- Carries a drone's battery and its power socket. y in mm from the nose, x from the centre line, z from the top of the two rails it lies on.
- Rails: x = ±35, 1.6 wide. The tray is glued to them. Frames of the body stand at y = 81 and 292.
- Pack: 57 wide, 138 long, 39 high, 620 g, centred on y = 173. It must shift about 14 either way to trim the balance and must not slide forward in a hard landing.
- It lies on two self-adhesive hook-and-loop strips, 10 × 140 × 2, at x = ±21.5, under two straps 20 × 1.2 at y = 132 and 204.
- Socket: 21 × 10.4, 18 long, upright at y = 264, mouth 35.7 up. Leads leave aft from below. Plugging pushes and pulls with 50 N.
- Sensor, 20 × 16, at x = 22, y = 283.
- 100 a year, low weight.

Plugging in is the hard load here: 50 N, nearly 36 mm above the rails. The socket stands in a box between two cross walls, each 74 mm wide at the foot and 24 at the top. They carry the push and pull out to the rails. Ledges 2 mm wide stop the socket from below, glue round it takes the pull, and an opening in the rear wall lets the leads out.

The rest is a flat PETG plate, 1.6 mm thick, printed as it lies, with the walls growing upward. Three windows between the hook-and-loop strips save weight. Slots of 2.4 × 20.6 mm beside the pack take the straps.

A lip 8 mm high, with its face at y = 90, is the front stop. The first cross wall, at y = 257, is the rear one. The pack's ends lie at 104 and 242, so it can move 14 mm forward and 15 aft. Where it is set, the hook-and-loop strips hold it: in a landing at 10 g it pushes with 61 N, or 0.02 N/mm² on the strips, well within what such tape holds in shear. The lip catches it if they give.

The part in FreeCAD (millimetres):

```python
"""Battery tray. With slots for two straps and a lip ahead of the pack. Behind it the XT90 socket stands between two cross walls, which carry its push and pull to the rails. Here z = 0 is the top of the plate, 1.7 above the rails: 1.6 of plate and 0.1 of glue."""

import FreeCAD as App
import Part
from FreeCAD import Vector

GLUE = 0.1
TRAY_T, BATTERY_Z, BATTERY_TRAY, TRAY_LIP = 1.6, -50, (37, 98, 292), 90  # tray: half width, from, to; the pack's front stop
BATTERY = (57, 138, 39)
GRIP, GRIP_X = (10, 140, 2), 21.5  # hook-and-loop strips under the pack
STRAPS, STRAP = (132, 204), (20, 1.2)
XT90, XT90_L, XT90_AT = (21, 10.4), (18, 10, 14), (264, -16)  # XT90: socket's length, its recess, plug's grip; y and z of the mouth, which looks up; this z and BATTERY_Z, the plate's top, count from the aircraft's zero, 51.7 above the rails
SIDES = (1, -1)


def block(x, y, z):
    """A box between two limits on each axis."""
    return Part.makeBox(*(abs(b - a) for a, b in (x, y, z)), Vector(min(x), min(y), min(z)))


def about(middle, size):
    return middle - size / 2, middle + size / 2


def rounded(x, y, width, length, radius):
    """A piece as thick as the plate, with rounded corners, about x and y."""
    slab = block(about(x, width), about(y, length), (-TRAY_T, 0))
    corners = [e for e in slab.Edges if e.BoundBox.ZLength > TRAY_T / 2]
    return slab.makeFillet(radius, corners)


def prism(points, limits):
    """A profile in X and Z between two limits on Y."""
    corners = [Vector(x, limits[0], z) for x, z in points]
    face = Part.Face(Part.makePolygon(corners + corners[:1]))
    return face.extrude(Vector(0, limits[1] - limits[0], 0))


def symmetric(points):
    return points + [(-x, y) for x, y in points[::-1] if x]


half, y0, y1 = BATTERY_TRAY
top, inner = XT90_AT[1] - BATTERY_Z, XT90[0] / 2 + GLUE
seat, well = top - XT90_L[0], about(XT90_AT[0], XT90[1] + 2 * GLUE)
lip = (TRAY_LIP - 1.5 * TRAY_T, TRAY_LIP)

tray = rounded(0, (y0 + y1) / 2, 2 * half, y1 - y0, 6)
tray = tray.fuse(block(about(0, half), (lip[0], lip[0] + 20), (-TRAY_T, 0))).removeSplitter()
for side in SIDES:
    for y in STRAPS:
        tray = tray.cut(rounded(side * (BATTERY[0] + STRAP[1]) / 2, y, 2.4, STRAP[0] + 0.6, 0.5))
for y in (STRAPS[0] - 6, sum(STRAPS) / 2 + 2, STRAPS[1] + 14):
    tray = tray.cut(rounded(0, y, 2 * GRIP_X - GRIP[0] - 2, 36, 8))

tray = tray.fuse(block(about(0, half), lip, (0, 8)))
for y in (well[0], well[1] + TRAY_T):
    tray = tray.fuse(prism(symmetric([(half, 0), (half, 6), (inner + TRAY_T, top)]), (y - TRAY_T, y)))
tray = tray.fuse(block(about(0, 2 * (inner + TRAY_T)), well, (0, top))).removeSplitter()
tray = tray.cut(prism(symmetric([(inner, 0), (inner, seat - 3), (inner - 2, seat - 1), (inner - 2, seat), (inner, seat), (inner, top + 1)]), well))
tray = tray.cut(prism(symmetric([(inner - 2, 0), (inner - 2, seat - 4), (inner - 6, seat)]), (well[1], well[1] + TRAY_T)))  # for the leads

result = tray.removeSplitter()
Part.show(result)
```
